This is the front wall of a light box that carries a toy-like robot's soft costume and lifts off its deck. Datum: the middle of the wall's lower edge, on the deck.

- Side walls: 2 mm thick, outer faces 48 mm either side of the datum. Each reaches through to the front face from 20 to 40 mm up, and from 60 mm to the top.
- Lid: 2 mm thick, its top 79.25 mm up, with a central tongue 30 mm wide that reaches the front face.
- Inside: two neck supports butt against the wall 20 mm either side of centre, 61 to 77 mm up. A shelf in each lower corner bears on it up to 26 mm from the corner.
- In front: the costume lies close, 1 mm off at the wall's top edge.
- Load: when the robot is snatched up, about 5 N pulls this wall down through the shelves.
- Dry rooms; low weight matters. Ten a year.

With only 5 N to carry and weight to save, 2 mm kraft card is enough. It also glues well to its neighbours. A laser cuts the outline and all joints in one pass.

The blank is 96 × 79.25 mm, flush with the outer faces of the side walls. Each upright edge has two notches 2 mm deep, one from 20 to 40 mm and one from 60 mm to the top, where the side walls come through. The lower one is 20.2 mm high for a finger of 19.8. The top edge has a notch 30.4 mm wide and 2 mm deep for the lid's tongue.

These fingers set the box square while the glue dries, and those of the side walls catch this wall if the glue slips under the downward pull. The face stays plain, so the neck supports and corner shelves have a flat surface to be glued to.

The model, in FreeCAD:

```python
"""Box end, drawn lying flat: y is the height above the deck, and z points to the front."""

import FreeCAD as App
import Part
from FreeCAD import Vector

TYRE_D = 65
AXLE_Z = TYRE_D / 2
GEAR_W = 22.5
ACRYLIC = 3
DECK_Z = AXLE_Z + GEAR_W / 2
DECK_TOP = DECK_Z + ACRYLIC
CUT_PLAY = 0.4
CARD = 2
BOX_W = 96
FINGER = 20
BOX_TOP = 126
LID_TAB = 30
BOX_H = BOX_TOP - DECK_TOP
SIDES = (1, -1)


def both(*points):
    """Each point and its twin on the robot's right."""
    return [(side * x, y) for x, y in points for side in SIDES]


def corner_notches(length, fingers):
    """Notches in both upright edges of a wall, at the given fingers counted from below."""
    width, height = 2 * CARD, FINGER + CUT_PLAY / 2
    return [
        Part.makeBox(width, height, CARD, Vector(x - width / 2, y - height / 2, 0))
        for x, y in both(*[(length / 2, (k + 0.5) * FINGER) for k in fingers])
    ]


wall = Part.makeBox(BOX_W, BOX_H, CARD, Vector(-BOX_W / 2, 0, 0))
lid_notch = Part.makeBox(
    LID_TAB + CUT_PLAY, 2 * CARD, CARD, Vector(-(LID_TAB + CUT_PLAY) / 2, BOX_H - CARD, 0)
)
wall = wall.cut(corner_notches(BOX_W, (1, 3)) + [lid_notch]).removeSplitter()

result = wall
Part.show(result)
```
